One of the four leaning corner members of a patrol robot's tower, this part runs from a foot plate 203 mm above the floor to the underside of a top plate at 1,226 mm, and is welded to both. Measured from the robot's middle, its centre lies 235.4 mm out and 209.9 mm forward at the bottom, and 106.1 mm out and 66.1 mm forward at the top; 2 mm side panels lie flat on its outer face, which leans in by 7.2 degrees, and are held by M4 screws at heights of 240, 320, 620, 874 and 1,190 mm. Cross rungs for two shelves are welded to it, it carries up to 200 N along its length, and four of this hand are needed a year.

Between those end points the post is 1,041 mm long and leans two ways at once. A 20 mm square steel tube with a 2 mm wall gives the side panel and the rungs flat faces to meet. With its rounded corners it would buckle only at about π² × 210,000 × 7,250 / 1,041² = 14 kN, so the 200 N is no concern; the 2 mm wall is there for easy welding.

The tube is turned so that one face lies in the side panel's plane. Both ends then need the same compound saw cut, level with the floor, and the cuts are parallel, so one saw setting does both.

A 2 mm wall holds fewer than three turns of an M4 thread. The outer face therefore has five 6 mm holes for rivet nuts, each countersunk to 7 mm so that the nut's head sits flush under the panel. They are drilled after welding, when the frame has finished moving. Until then the foot and top plates shut the tube at both ends, and without a vent hot air would blow through the last weld. A 4 mm hole through the inner face, 30 mm above the lower end, is therefore drilled before welding.

The part in build123d (millimetres):

```python
"""Post A. Front left and rear right: both ends are cut level, and +x is the face that carries the side panels.
The origin is the middle of the lower end, and z runs up along the leaning tube."""

import math
from build123d import *

def sin(degrees):
    return math.sin(math.radians(degrees))


def cos(degrees):
    return math.cos(math.radians(degrees))


def tan(degrees):
    return math.tan(math.radians(degrees))


X = Vector(1, 0, 0)
Z = Vector(0, 0, 1)
RIVET_HOLE, RIVET_SINK_D = 6, 7  # M4 rivet nuts with a small flush head
TOWER_Z, TOWER_HW, SIDE_LEAN = 278, 238, 7.2
TOWER_HD, FACE_LEAN = 270, 8
SHELL_DEPTH = 55
SIDE_T = 2
TUBE = 25
RAIL_Z = 185.5
FRAME_TOP = RAIL_Z + TUBE / 2
POST, POST_WALL, POST_R, POST_SETBACK = 20, 2, 3, 5
POST_VENT_D, POST_VENT_UP = 4, 30  # drilled before welding, to let hot air out; its height is from the lower end
FOOT_T = 5
POST_Z = FRAME_TOP + FOOT_T
TOP_PLATE_Z = 1226
BASE_POST_SCREW_Z, WALL_SCREW_Z = 240, (320, 620, 874, 1190)


def half_width(z):
    """The tower's side plane at height z."""
    return TOWER_HW - (z - TOWER_Z) * tan(SIDE_LEAN)


def half_depth(z, behind=SHELL_DEPTH):
    """A plane so far behind the tower's leaning front, at height z."""
    return TOWER_HD - (z - TOWER_Z) * tan(FACE_LEAN) - behind / cos(FACE_LEAN)


def post_centre(z, end=-1):
    return Vector(half_width(z) - (SIDE_T + POST / 2) / cos(SIDE_LEAN), end * half_depth(z, SHELL_DEPTH + POST_SETBACK + POST / 2), z)


SIDE_NORMAL = Vector(cos(SIDE_LEAN), 0, sin(SIDE_LEAN))
POST_PLANES = {end: Plane(post_centre(POST_Z, end), SIDE_NORMAL, post_centre(TOP_PLATE_Z, end) - post_centre(POST_Z, end)) for end in (-1, 1)}
POST_L = (post_centre(TOP_PLATE_Z) - post_centre(POST_Z)).length


def rivet_hole(start, way, wall):
    r, sink = RIVET_HOLE / 2, RIVET_SINK_D / 2
    section = [(0, 0), (sink, 0), (r, sink - r), (r, wall + 1), (0, wall + 1)]
    revolve(Plane(start, z_dir=way) * turned(section), Axis(start, way), mode=Mode.SUBTRACT)


def outline(points, radius=0, plane=Plane.XY, grow=0):
    """A polygon, grown or shrunk, with one radius at all corners or one for each."""
    with BuildSketch(plane) as sketch:
        Polygon(*(points := grown(points, grow)), align=None)
        for point, r in zip(points, radius if isinstance(radius, list) else [radius] * len(points)):
            if r:
                fillet(vertices().sort_by_distance((*point, 0))[0], r)
    return sketch.sketch


def shifted(points, by):
    """A polyline moved to its right by so much, corners kept sharp."""
    ways = [(Vector(*b) - Vector(*a)).normalized() for a, b in zip(points, points[1:])]
    sides = [Vector(way.Y, -way.X) for way in ways]
    moved = [Vector(*p) + (a + b) * (by / (1 + a.dot(b))) for p, a, b in zip(points, sides[:1] + sides, sides + sides[-1:])]
    return [(p.X, p.Y) for p in moved]


def grown(points, by):
    """An anticlockwise polygon with its sides moved outward."""
    return shifted([points[-1], *points, points[0]], by)[1:-1] if by else list(points)


def turned(points):
    """Half a section (radius, height), to revolve about Z."""
    return outline(points, plane=Plane.XZ)


def tube_section(size, wall, radius, plane=Plane.XY):
    with BuildSketch(plane) as sketch:
        RectangleRounded(size, size, radius)
        RectangleRounded(size - 2 * wall, size - 2 * wall, radius - wall, mode=Mode.SUBTRACT)
    return sketch.sketch


POST_LEVEL = POST_PLANES[-1].to_local_coords(POST_PLANES[-1].origin + Z)  # the upright, as the front left post sees it
POST_NUTS = [(post_centre(z) - post_centre(POST_Z)).length for z in (BASE_POST_SCREW_Z, *WALL_SCREW_Z)]

with BuildPart() as part:
    extrude(tube_section(POST, POST_WALL, POST_R, Plane.XY.offset(-POST)), POST_L + 2 * POST)
    split(bisect_by=Plane((0, 0, 0), z_dir=POST_LEVEL))
    split(bisect_by=Plane((0, 0, POST_L), z_dir=-POST_LEVEL))
    for z in POST_NUTS:
        rivet_hole((POST / 2, 0, z), -X, POST_WALL)
    with Locations(Plane((-POST / 2, 0, POST_VENT_UP), z_dir=X)):  # through the inner face only
        Cylinder(POST_VENT_D / 2, 3 * POST_WALL, mode=Mode.SUBTRACT)

result = part.part
```
